The exhaust of a dry vacuum pump runs through three upright copper tubes in the path of the fan's air. This part spreads their heat into that air. Datum: the middle tube's axis at half height, x toward the pump, y toward the motor, z up.

- Tubes: 22 mm outside, at y −30, 0 and 30, up to about 170 °C.
- Air comes through a window in the pump's wall and blows along −x to a guard. It carries workshop dust.
- The wall's face is at x 28. Its window reaches from y −43 to 55 and about 78 mm up and down.
- Free room: x −48 to 28, y −45 to 59, z −82 to 82.
- The surface should be at least five times that of the bare tubes.
- It has to hold its own shape while it's joined to the tubes, and needs no other support afterwards.
- 2,000 a year.

The stack is made of 27 copper fins, stamped from 0.3 mm sheet and soldered to the tubes. Copper carries heat well even when thin, and solders to copper. The 22.1 mm holes leave 0.05 mm round each tube for the solder.

Each fin is 58 × 88 mm. Both faces of all 27 give 27 × 2 × (58 × 88 − 3 × π × 11.05²) = 0.21 m². The bare tubes have 3 × π × 22 × 156 = 0.03 m² over the same height.

The fins stand 6 mm apart. Flanges folded along their two short edges, front and rear, reach to the next fin. They set the spacing during soldering and close the sides, so air goes straight through. The 5.7 mm gaps let dust blow out.

The fins sit 8 mm off the tubes' line, away from the pump. Centred, they would reach x 29, past the wall's face at 28, and their front edge would strike the window's rim. Now they stop at x 21.

CAD program (FreeCAD, mm):

```python
"""Fin stack.

x and y run from the brief's datum, but z = 0 is the underside of the lowest fin, 78 mm below it.
"""

import FreeCAD as App
import Part
from FreeCAD import Vector

TUBE_D = 22
TUBE_PITCH = 30
HEADER_MID = 68
FINS, FIN_SHEET, FIN_STEP, FIN_SIZE, FIN_SHIFT = 27, 0.3, 6, (58, 88), -8

TUBES = [(0, HEADER_MID + i * TUBE_PITCH) for i in (-1, 0, 1)]

height = (FINS - 1) * FIN_STEP + FIN_SHEET
x0 = FIN_SHIFT - FIN_SIZE[0] / 2
y0 = -FIN_SIZE[1] / 2

stack = Part.makeBox(FIN_SIZE[0], FIN_SIZE[1], height, Vector(x0, y0, 0))
gaps = [
    Part.makeBox(
        FIN_SIZE[0],
        FIN_SIZE[1] - 2 * FIN_SHEET,
        FIN_STEP - FIN_SHEET,
        Vector(x0, y0 + FIN_SHEET, FIN_SHEET + i * FIN_STEP),
    )
    for i in range(FINS - 1)
]
stack = stack.cut(gaps)

bores = [Part.makeCylinder((TUBE_D + 0.1) / 2, height, Vector(x, y - HEADER_MID, 0)) for x, y in TUBES]
stack = stack.cut(bores)

result = stack
Part.show(result)
```
